Each small coupling of our robot has an open gap, 3.5 mm wide, between a 75 mm flange and the body behind it, which is a 76 mm housing or a 75 mm collar. A loose PTFE band bridges it: 0.5 mm thick, 74.6 mm outside, resting on a step about 1 mm long at each side of the gap. With the flange's back face as zero, the band runs from -0.9 to 4.5 mm.

What's missing is the part that holds the band down on both steps and keeps out dust, splashes and oil mist. At most couplings the flange turns under the band at up to 180°/s, so drag should stay low. A fitter must be able to slide the part aside onto that body and back, without tools, whenever a joint is changed. It may stand out to 80 mm diameter. There are five per robot, 15,000 a year.

To press on the band all round and still slide aside by hand, the part has to be elastic and endless. It is a ring of NBR, which stands oil mist, compression moulded in one piece.

It is as wide as the band, 5.4 mm. Pressure is only wanted over the two steps, as between them the band has nothing under it. So the bore has a bead at each end, about 1 mm wide, and is relieved between them. The beads are moulded to 73.1 mm, 2% smaller than the band's 74.6 mm, and that stretch provides the grip. More stretch would add drag where the flange turns.

The outside is 77 mm as moulded, which leaves 1.95 mm of rubber over the beads and 1.2 mm between them. A shallow groove, 0.8 mm wide and 0.2 mm deep, runs round the middle of the outside.

The part in build123d (millimetres):

```python
"""Small flat ring."""

from math import dist
from types import SimpleNamespace
from build123d import *

BEARING_GRIP = 0.005  # the rear bearing's seat's radius under its outer ring's, K6
LARGE = SimpleNamespace(
    name="Large", r=58, port_r=57.5, port=68, out=67.7, blend=8, rim=35.5, top=62, cap_round=9,
    m=4, screws=10, screw_r=51.5, screw_length=12, keyhole=8.6, twist=9, flange_t=4.5, gap=4, pilot_r=46.5,
    post_r=48, post_angles=(45, 135, 225, 315), board_r=52,
    gear_r=55, gear_length=34, gear_flange=22, gear_screws=12, gear_screw_r=51, gear_screw_length=30,
    output_r=45, output_bore_r=31, output_screw_r=38.5, output_screw_length=12, hub_t=9.5, hub_grip=5, spigot_r=46, spigot_h=2,
    seal_t=5, input_seal=(30, 37, 4), cam_bore_r=13.5, cam_t=11,
    stator_r=42.5, stator_bore_r=31.5, stack=23, stack_top=5.5, winding=5.5, winding_r=40.3, rotor_bore_r=25.5,
    bearing=(25, 37, 7), bearing_spring=(31, 36.5), deck=21, web=5, rear_wall=3.5, rib_top=9, port_floor=27,
    pin_r=34, solenoid_r=36, pin_angle=180, star_arms=4, wire=2, power_plug=(7, 11), power_pole=3.5,
    sockets=dict(power_port=(41, 25), power_axle=(44, -88), bus_port=(45, 78), bus_axle=(45, -108), motor=(41, -25), brake=(37, 208)),
    rated=108, peak=150,
)
SMALL = SimpleNamespace(
    name="Small", r=38, port_r=37.5, port=46.5, out=48.15, blend=7, rim=23.5, top=55, cap_round=7,
    m=3, screws=8, screw_r=33, screw_length=10, keyhole=6.6, twist=12, flange_t=3.5, gap=3.5, pilot_r=29,
    post_r=28.5, post_angles=(67.5, 180, 292.5), board_r=33,
    gear_r=35, gear_length=23.5, gear_flange=14, gear_screws=8, gear_screw_r=32, gear_screw_length=20,
    output_r=25, output_bore_r=18, output_screw_r=22, output_screw_length=8, hub_t=5, hub_grip=3, spigot_r=27.5, spigot_h=1.5,
    seal_t=3.5, input_seal=(22, 28, 4), cam_bore_r=9.5, cam_t=6.5,
    stator_r=25, stator_bore_r=17.5, stack=14, stack_top=-0.5, winding=4, winding_r=23.1, rotor_bore_r=13,
    bearing=(17, 26, 5), bearing_spring=(21, 25.5), deck=12, web=4, rear_wall=3, rib_top=5, port_floor=21,
    pin_r=20.5, solenoid_r=22.5, pin_angle=125, star_arms=3, wire=1.5, power_plug=(7, 8), power_pole=1.98,
    sockets=dict(power_port=(26.5, 38), power_axle=(26.5, -138), bus_port=(27, 88), bus_axle=(27, -100), motor=(26, -38), brake=(20.5, 166)),
    rated=11, peak=28,
)
BAND_STEP = (0.7, 1)  # the slide band's seat on each side of a coupling's gap: deep, long
BAND_T = 0.5
RING_STRETCH, RING_PROUD, RING_GROOVE = 0.02, 0.5, (0.8, 0.2)  # the flat ring is moulded 2% small; its groove: wide, deep
BEARING_FLOAT = 1
AXLE_GRIP = 6.5
for size in (LARGE, SMALL):  # levels along the joint's axis
    size.end = size.flange_t + size.gap - size.out
    size.gear_face = size.hub_t - size.out
    size.seat = size.gear_face + size.gear_length
    size.axle_end = -size.out - size.spigot_h
    size.nose = size.axle_end + AXLE_GRIP + BEARING_FLOAT + size.bearing[2]
    size.roof = size.stack_top + size.winding + 1.2
    size.bearing_top = size.deck - 1
    size.bearing_low = size.bearing_top - size.bearing[2]
    size.bearing_mouth = size.bearing_low - 3
    size.bearing_seat_r = size.bearing[1] / 2 - BEARING_GRIP
    size.band_r = size.port_r - BAND_STEP[0]
    size.thread = size.screw_length - size.flange_t + 1.2
    size.gear_thread = size.gear_screw_length - size.gear_flange + 1.2
    size.window_z = size.deck + 8
    size.star_r = size.pin_r - 0.3
    size.lead_r = size.winding_r + size.wire


def chamfered(corners):
    """Corners (r, z) or (r, z, chamfer) as plain points."""
    points = []
    for k, (r, z, *c) in enumerate(corners):
        near = [corners[k - 1][:2], corners[(k + 1) % len(corners)][:2]]
        points += [(r + (p[0] - r) * c[0] / dist(p, (r, z)), z + (p[1] - z) * c[0] / dist(p, (r, z))) for p in near] if c else [(r, z)]
    return points


def section(corners):
    """Half a section through the z axis, to revolve."""
    with BuildSketch(Plane.XZ) as sketch:
        Polygon(*chamfered(corners), align=None)
    return sketch.sketch


def band_ends(s):
    """From the flange's back: band and ring lap the steps on both sides of the gap."""
    return 0.1 - BAND_STEP[1], s.gap + BAND_STEP[1]


s = SMALL

(low, high), (wide, deep), r, bore, bead = band_ends(s), RING_GROOVE, s.r + RING_PROUD, s.band_r + BAND_T, BAND_STEP[1]
middle, crest = (low + high) / 2, round(bore * (1 - RING_STRETCH), 2)
with BuildPart() as part:
    revolve(section([(crest, low), (r, low), (r, middle - wide / 2), (r - deep, middle), (r, middle + wide / 2), (r, high), (crest, high),
                     (crest, high - bead / 2), (bore, high - bead), (bore, low + bead), (crest, low + bead / 2)]), Axis.Z)

result = part.part
```
